- The moving column of a palletizing station; it carries the robot arm and rises 500 mm.
- Datum: its lower end. Rear means away from the guides.
- Top: arm plate, underside at 1,146 mm.
- Front: guide plate, 300 mm wide, from 0 to 321 mm; upper guide blocks at 276 mm.
- Inside, with the column down: a drive housing of 160 mm diameter. Below it hangs an 80 mm square servo that must come out to the rear. Its coupling screws, up to 294 mm high, are reached from the rear too.
- The servo needs cooling air. A grease nipple faces rear at 392 mm.
- The cabinet's opening is 198 mm square.
- Load at the top: 1.64 kN m steady, 2.24 peak. Tilt between upper blocks and top: at most 0.5 mrad when steady.
- 150 a year.

The drive housing needs more than 160 mm inside and the cabinet allows less than 198 mm outside. Square S235 box section of 190.5 mm with a 6.35 mm wall fits, with 177.8 mm clear inside. It is sawn to 1,146 mm.

Its second moment is 25.5 million mm⁴. Over the 870 mm above the upper blocks, 1.64 kN m tilts the top by 0.27 mrad.

A slot 100 mm wide and 311 mm high, open at the bottom of the rear wall, lets the servo out and a key in to the coupling. Its upper corners are rounded to 12 mm. Where slot and air holes weaken it most, the full peak moment would give about 21 MPa in a rear corner with the arm out diagonally, even without the guide plate's help.

Six 50 mm holes in each side wall let air to the servo. They lie below the upper blocks, where the moment is already falling. A 22 mm hole passes the grease gun.

The model, in CadQuery:

```python
"""Column. z is measured from the floor: the lower end, the brief's datum, is at z = 199.05. The rear is toward -x."""

import cadquery as cq

SLAB = 19.05
DECK_Z = 150
MAST_Z = (DECK_Z + SLAB, 1050)
BUFFER_HEIGHT = 30
COLUMN = 190.5
COLUMN_WALL = 6.35
COLUMN_CORNER = 12.7
COLUMN_Z = (MAST_Z[0] + BUFFER_HEIGHT, 1345)
COLUMN_VENT, COLUMN_VENT_X, COLUMN_VENT_Z = 50, 40, (250, 330, 410)
SERVICE_SLOT, SERVICE_TOP, SERVICE_CORNER, GREASE_HOLE = 100, 510, 12, 22
NUT_Z = 585
NUT_FLANGE = 12


def block(width, height, z, r):
    """A block centred on the z axis between the pair z, with upright edges of radius r."""
    return (
        cq.Workplane("XY", origin=(0, 0, z[0]))
        .rect(width, height)
        .extrude(z[1] - z[0])
        .edges("|Z")
        .fillet(r)
    )


def box_tube(width, height, wall, r, z):
    return block(width, height, z, r).cut(block(width - 2 * wall, height - 2 * wall, z, r - wall))


GREASE_Z = NUT_Z + NUT_FLANGE / 2

low = COLUMN_Z[0] - 1

# for servo and coupling
service = (
    cq.Workplane("YZ")
    .center(0, (low + SERVICE_TOP) / 2)
    .rect(SERVICE_SLOT, SERVICE_TOP - low)
    .extrude(-COLUMN)
    .edges("|X and >Z")
    .fillet(SERVICE_CORNER)
)

# air for the servo, and the grease gun's way
vents = (
    cq.Workplane("XZ")
    .pushPoints([(x, z) for x in (-COLUMN_VENT_X, COLUMN_VENT_X) for z in COLUMN_VENT_Z])
    .circle(COLUMN_VENT / 2)
    .extrude(COLUMN, both=True)
)
grease = cq.Workplane("YZ").center(0, GREASE_Z).circle(GREASE_HOLE / 2).extrude(-COLUMN)

result = (
    box_tube(COLUMN, COLUMN, COLUMN_WALL, COLUMN_CORNER, COLUMN_Z)
    .cut(service)
    .cut(vents)
    .cut(grease)
)
```
